An opening in the top of a toy quadcopter's nose is to be closed by a red, see-through pane that finishes flush with the domed shell. With y measured toward the tail from the rotor square's centre, the pane's outline runs from a curved front tip at y = -57.5 through (±20.7, -40.5) and (±9.3, -8) to (±4, -3). The shell's recess is 1.3 mm deep; its walls stand about 0.15 mm outside this outline at the front and 0.4 mm at the back. Screws of 2 mm come from inside at y = -51 and -10, through the floors of 4.4 mm wells at heights of 156 and 172 mm above ground. Expect sunlight, knocks and 50,000 pieces a year.

Light has to pass and the nose gets hit, so the pane is red-tinted polycarbonate, which is clear and tougher than acrylic.

Its outer face continues the shell's dome. The wall is 1.2 mm, which leaves 0.1 mm over the recess floor, so the pane cannot rock on a high spot and stand proud. The sides are cut straight to the outline, and the recess supplies the clearance.

Two bosses, 4 mm across, reach down into the wells and take the screws in 1.6 mm pilots, 7.5 mm deep. They fix the position too, so the edge needs no clips, which would show through the tint. The gate sits at the front tip, inside the recess, where its mark is covered.

The model, in CadQuery:

```python
"""Window."""

import math
import cadquery as cq

SEAM = 134  # height at which the shells meet
CORE_DRAFT = 0.6  # ribs, bosses and bores
PILOT = 1.6
BOSS = 4.0
BODY_CENTRE, NOSE, BODY_HALF, TAIL_REACH, DOME_HEIGHT = 10, 79, 46, 76, 49  # semi-axes about y = BODY_CENTRE
DOME_LEVELS = [0, 0.2, 0.4, 0.6, 0.75, 0.87, 0.95, 0.99]
NOSE_FULLNESS, SIDE_FULLNESS, TAIL_FULLNESS = 2.2, 2.4, 2
WINDOW, WINDOW_TIP = [(20.7, -40.5), (9.3, -8), (4, -3)], -57.5
WINDOW_WALL = 1.2
WINDOW_SCREWS = [(-51, 156), (-10, 172)]  # y and foot of the bosses


def tan(degrees):
    return math.tan(math.radians(degrees))


def about_y(half):
    """A whole outline from its half at +x."""
    return half + [(-x, y) for x, y in reversed(half) if x]


def peg(d, root, tip, at=(0, 0), draft=CORE_DRAFT):
    """A round boss, d across at z = tip and thicker toward z = root above it."""
    length = root - tip
    return cq.Workplane(obj=cq.Solid.makeCone(d / 2, d / 2 + length * tan(draft), length, cq.Vector(*at, tip)))


def turned(profile, at=(0, 0)):
    """A profile of (radius, z) revolved about an upright axis."""
    return cq.Workplane("XZ", origin=(*at, 0)).polyline(profile).close().revolve(360, (0, 0), (0, 1))


def pilot(mouth, floor, at=(0, 0), d=PILOT):
    """The cored hole for a tapping screw, with its lead-in."""
    way = math.copysign(1, floor - mouth)
    return turned([(0, mouth - way), (1.05, mouth - way), (1.05, mouth), (d / 2, mouth + 0.3 * way), (d / 2, floor), (0, floor)], at)


def plan(z, nose, half, tail, centre=BODY_CENTRE, front=2.6, rear=4):
    """A level section of the fuselage: a superellipse, fuller at the tail."""
    points = []
    for k in range(24):
        x, y = math.sin(k * math.pi / 12), math.cos(k * math.pi / 12)
        n = rear if y > 0 else front
        r = (abs(x) ** n + abs(y) ** n) ** (-1 / n)
        points.append(cq.Vector(half * r * x, centre + (tail if y > 0 else nose) * r * y, z))
    tangent = cq.Vector(points[1].x, 0, 0)
    edge = cq.Edge.makeSpline(points + points[:1], tangents=[tangent, tangent], parameters=list(range(25)), scale=False)
    return cq.Wire.assembleEdges([edge])


def shrink(level, fullness):
    return (1 - level**fullness) ** (1 / fullness) - 0.025 * level * (1 - level)


def dome(depth=0):
    """The fuselage above the seam, or the solid that lies depth under its skin."""
    sections = [
        plan(
            SEAM + (DOME_HEIGHT - depth) * h - (depth != 0 and h == 0),
            (NOSE - depth) * shrink(h, NOSE_FULLNESS),
            (BODY_HALF - depth) * shrink(h, SIDE_FULLNESS),
            (TAIL_REACH - depth) * shrink(h, TAIL_FULLNESS),
        )
        for h in DOME_LEVELS
    ]
    return cq.Workplane(obj=cq.Solid.makeLoft(sections))


def shield():
    """The window's outline, carried down through the dome."""
    return (
        cq.Workplane("XY", origin=(0, 0, SEAM + DOME_HEIGHT + 1))
        .polyline(about_y(WINDOW))
        .threePointArc((0, WINDOW_TIP), WINDOW[0])
        .close()
        .extrude(-30)
    )


def make_window():
    window = dome().intersect(shield()).cut(dome(WINDOW_WALL))
    boss_limit = dome(0.6)
    for y, foot in WINDOW_SCREWS:
        window = window.union(peg(BOSS, 184, foot, (0, y)).intersect(boss_limit))
        window = window.cut(pilot(foot, foot + 7.5, (0, y)))
    return window


result = make_window()
```
